Each of a drone's four motors hangs upright in a tubular pod that is open below, and this part closes the pod and is what the drone lands on, with up to 15 N in a crash. Heights are from the ground. The pod's lower face is at 8.5 mm, 11 mm across, with a round socket of 10 mm that runs up to 11.8; the motor's can, 8.5 mm in diameter, ends inside it at 8.8. Two leads of 0.6 mm, side by side, leave the middle of the motor's end and must turn up past the can through a notch 2.5 mm wide in the pod's wall. The part has to stay on through crashes, without glue or screws. Output is 400,000 a year.

It has to cushion and to hold on, so I mould it in TPE. The toe is 4.3 mm square at the ground and widens upwards into a collar that bears on the pod's lower face. It is hollow above a sole of 1.3 mm, so that it can give.

A thin sleeve holds it. Its bore is 8.3 mm and is stretched over the 8.5 mm can; its wall is 0.6. Stretched, the sleeve still clears the 10 mm socket, and only six narrow ribs on 10.2 mm are squeezed. The rubber can spread between them, so a person can push the part in by hand.

A key 2.4 mm wide fills the pod's notch and sets the part's angle. Behind it a rounded groove, 1.5 mm wide, leads the two wires from the motor's end round and up past the can, covered by the key. One core forms the sleeve, hollow and groove.

The model, in CadQuery:

```python
"""Foot."""

import cadquery as cq

DRAFT = 0.6
CAN_D = 8.5
CAN_L = 20
MOTOR_Z = 28.8  # the can's front face
LEAD_D, LEAD_PITCH = 0.6, 0.66  # 28 AWG with thin insulation
POD_BOTTOM = 8.5
SOCKET_R = 5
NOTCH_W = 2.4
FOOT_R, FOOT_RIM, FOOT_NECK_R, FOOT_NECK_Z, FOOT_BLEND = 5.7, 1, 2.9, 4.5, 2
TOE_W, TOE_R, ANKLE_W, ANKLE_R, ANKLE_Z = 4.3, 1.1, 7, 2.7, 6.5
SLEEVE_TOP, SLEEVE_WALL, SLEEVE_BORE = 11.6, 0.6, CAN_D - 0.2  # stretched over the can, the sleeve still clears the socket
SLEEVE_RIBS, SLEEVE_RIB_W, SLEEVE_GRIP = 6, 0.7, 0.1  # only its ribs are squeezed, and they have room to spread
TURN_AT, TURN_R = (2.75, 8.75), 1.85  # the leads' turn under the motor


def foot_room():
    """The hollow under the motor, and the groove in which the leads turn up behind the key.."""
    seat, turn = MOTOR_Z - CAN_L, TURN_R + LEAD_D / 2 + 0.08
    room = (
        cq.Workplane("XZ")
        .polyline([(0, 1.3), (0.95, 1.3), (1.5, 5), (3.6, 7.4), (3.7, seat), (SLEEVE_BORE / 2, seat), (SLEEVE_BORE / 2, SLEEVE_TOP - 0.4),
                   (CAN_D / 2 + 0.1, SLEEVE_TOP), (0, SLEEVE_TOP)])
        .close()
        .revolve(360, (0, 0, 0), (0, 1, 0))
    )
    y, z = -TURN_AT[0], TURN_AT[1]
    groove = (
        cq.Workplane("YZ")
        .moveTo(y - turn, SLEEVE_TOP)
        .lineTo(y - turn, z)
        .threePointArc((y, z - turn), (y + turn, z))
        .lineTo(y + turn, SLEEVE_TOP)
        .close()
        .extrude(LEAD_PITCH + 0.1, both=True)
    )
    return room.union(groove)


def make_foot():
    sleeve, crest = SLEEVE_BORE / 2 + SLEEVE_WALL, SOCKET_R + SLEEVE_GRIP
    foot = (
        cq.Workplane("XZ")
        .polyline([(FOOT_NECK_R - 0.6, FOOT_NECK_Z - 0.4), (0, FOOT_NECK_Z - 0.4), (0, SLEEVE_TOP), (sleeve - 0.1, SLEEVE_TOP), (sleeve, SLEEVE_TOP - 0.4),
                   (sleeve, POD_BOTTOM), (FOOT_R, POD_BOTTOM), (FOOT_R - 0.05, POD_BOTTOM - FOOT_RIM)])
        .radiusArc((FOOT_NECK_R - 0.6, FOOT_NECK_Z - 0.4), 12)
        .close()
        .revolve(360, (0, 0, 0), (0, 1, 0))
    )
    toe = cq.Sketch().rect(TOE_W, TOE_W).vertices().fillet(TOE_R)
    ankle = cq.Sketch().rect(ANKLE_W, ANKLE_W).vertices().fillet(ANKLE_R)
    peg = (
        cq.Workplane("XY")
        .placeSketch(toe, ankle.moved(cq.Location(cq.Vector(0, 0, ANKLE_Z))))
        .loft()
        .faces("<Z")
        .edges()
        .fillet(0.3)
    )
    # the seam between the peg and the pod's underside
    seam = cq.selectors.BoxSelector((-4, -4, FOOT_NECK_Z - 0.3), (4, 4, FOOT_NECK_Z + 1))
    foot = foot.union(peg).edges(seam).fillet(FOOT_BLEND)

    rib = (
        cq.Workplane("XZ")
        .polyline([(sleeve - 0.2, POD_BOTTOM), (crest, POD_BOTTOM), (crest, SLEEVE_TOP - 1.4), (sleeve - 0.2, SLEEVE_TOP - 0.1)])
        .close()
        .extrude(SLEEVE_RIB_W / 2, both=True)
    )
    for k in range(SLEEVE_RIBS):
        foot = foot.union(rib.rotate((0, 0, 0), (0, 0, 1), k * 360 / SLEEVE_RIBS))

    # the key fills the pod's notch and covers the leads
    key = (
        cq.Workplane("XY", origin=(0, 0, POD_BOTTOM - 0.2))
        .center(0, -(7 + CAN_D / 2) / 2)
        .rect(NOTCH_W, 7 - CAN_D / 2)
        .extrude(SLEEVE_TOP - POD_BOTTOM + 0.2, taper=DRAFT)
        .intersect(cq.Workplane(obj=cq.Solid.makeCone(FOOT_R - 0.15, FOOT_R - 0.2, 4, pnt=cq.Vector(0, 0, POD_BOTTOM))))
    )
    return foot.union(key).cut(foot_room())


result = make_foot()
```
